Users want to see the status lights of the servo drives inside a steel control box without opening it, and the pane must keep hands away from 230 V and not feed a fire. It lies on the box's flat top over a Ø226 opening, held by six M4 screws with 7.6 mm heads and a nylon patch on the thread, evenly spaced on Ø244 from the centre, between two handles that leave 280 mm clear. The box stands indoors and may warm by 40 °C; 40 panes a year are needed.

Polycarbonate takes a dropped tool that would break glass or acrylic, and the V0 grade puts itself out. A disc of Ø262 × 5 mm overlaps the opening by 18 mm all round, leaves 6 mm of material outside the screw holes, and passes between the handles with 9 mm on each side.

Polycarbonate grows more than steel: over 244 mm and 40 °C the difference is about 0.5 mm. The six holes are therefore 5.5 mm for M4 screws, so the pane can move under their heads without being strained at the holes. The screws are turned only until their heads touch, since tight ones would pin the pane; the nylon patch keeps them from working loose.

It is routed from clear sheet with the protective film on, outline and holes in one set-up. That suits 40 a year and keeps the faces free of scratches until assembly.

CAD program (build123d, mm):

```python
"""Window."""

import math
from build123d import *

WINDOW_D = 262
WINDOW_T = 5
WINDOW_CIRCLE = 244
WINDOW_HOLE = 5.5
BOTTOM = (Align.CENTER, Align.CENTER, Align.MIN)


def polar(radius, angle):
    return radius * math.cos(math.radians(angle)), radius * math.sin(math.radians(angle))


WINDOW_SCREWS = [polar(WINDOW_CIRCLE / 2, a) for a in range(0, 360, 60)]

with BuildPart() as part:
    Cylinder(WINDOW_D / 2, WINDOW_T, align=BOTTOM)
    with Locations(*WINDOW_SCREWS):
        Hole(WINDOW_HOLE / 2)

result = part.part
```
